- Lifts one corner of a 510 g racing quadcopter. Turns anticlockwise seen from above.
- Wanted: about 4.4 N of thrust at 19,000 rpm for no more than 0.05 N m; a pitch of 3 inches (76 mm).
- Datum: the motor's top face, 26 mm across, with a central relief 8 mm wide and 0.6 mm deep.
- An M5 stud rises 13 mm from that face; its thread begins 5.7 mm up. A nut with 7.2 mm of thread clamps the hub.
- The nearest neighbouring motor axis is 165 mm away, with an equal propeller.
- Hits gates and grass, so it is a spare that pilots buy often.
- 6,000 a year.

Twisted blades at 6,000 a year, sold again as spares, call for moulding. PA6-GF30 keeps thin blades stiff.

Three blades reach 62.5 mm, which leaves 40 mm to the neighbouring disc. From 35 mm outward the angle holds the 76 mm pitch: 19° there, 15° at 45 mm, 11.7° at 58.5 mm. The chord is widest, 14.4 mm, at 26 mm radius. Thickness falls from 2.8 mm near the hub to 0.9 mm at the tip.

One blade weighs about 1.1 g, centred 30 mm out. At 19,000 rpm it pulls with 0.0011 x 0.030 x 1,990² = 130 N, or 7.6 MPa over the 17 mm² at its root.

The hub is 7 mm high, so the nut meets it above the start of the thread and still grips 6 mm of stud. The bore is 5.1 mm. A recess of 8 x 0.5 mm underneath takes the gate's mark, off the seating ring. The hub drafts 1° both ways from its middle.

CAD program (build123d, mm):

```python
"""Propeller CCW."""

import functools
import math
from build123d import *

DRAFT = 1
BLADES, HUB_D, HUB_H, HUB_BORE = 3, 10, 7, 5.1
HUB_RECESS_D, HUB_RECESS_H = 8, 0.5  # takes the gate's mark
BLADE = [  # radius, chord, thickness, angle, lead of the middle, height of the middle
    (3.2, 6, 3.4, 0, 0, 3.8), (7, 8, 2.8, 12, 0, 3.8), (12, 11, 2.2, 20, 0, 3.8), (18, 13.4, 1.9, 23, 0, 3.7),
    (26, 14.4, 1.7, 22, 0, 3.6), (35, 13.8, 1.5, 19, 0, 4.1), (45, 11.8, 1.3, 15, 0, 4.8), (53, 9.6, 1.2, 13, 0, 5.4),
    (58.5, 7.6, 1.1, 11.7, -0.3, 5.8), (61.2, 5.2, 1, 11.2, -1.1, 5.8), (62.5, 2.6, 0.9, 11, -2.1, 5.6),
]
FOIL = [(0.5, 0), (0.46, 0.27), (0.3, 0.52), (0.05, 0.6), (-0.25, 0.46), (-0.46, 0.26), (-0.5, 0), (-0.46, -0.22), (-0.25, -0.32), (0.05, -0.4), (0.3, -0.4), (0.46, -0.25)]


def section(points):
    """The half section (radius, z) of a round piece."""
    with BuildSketch(Plane.XZ) as sketch:
        Polygon(*points, align=None)
    return sketch.sketch


def blade_plane(row, spin):
    """The plane of one blade section: x along the chord toward the leading edge, y up from it."""
    radius, _, _, angle, lead, height = row
    chord = Vector(0, spin * math.cos(math.radians(angle)), math.sin(math.radians(angle)))
    return Plane(origin=(radius, spin * lead, height), x_dir=chord, z_dir=(spin, 0, 0))


@functools.cache
def make_propeller(spin):
    """Three twisted blades on a hub; spin is +1 for the anticlockwise hand."""
    with BuildPart() as blade:
        for row in BLADE:
            with BuildSketch(blade_plane(row, spin)):
                with BuildLine():
                    Spline(*[(u * row[1], v * row[2]) for u, v in FOIL], periodic=True)
                make_face()
        loft()
    waist = HUB_D / 2 - HUB_H / 2 * math.tan(math.radians(DRAFT))
    with BuildPart() as propeller:
        revolve(section([
            (HUB_BORE / 2, HUB_RECESS_H), (HUB_RECESS_D / 2 - 0.1, HUB_RECESS_H), (HUB_RECESS_D / 2, 0), (waist, 0),
            (HUB_D / 2, HUB_H / 2), (waist, HUB_H), (HUB_BORE / 2, HUB_H),
        ]))
        with PolarLocations(0, BLADES):
            add(blade.part)
    return propeller.part


result = make_propeller(1)
```
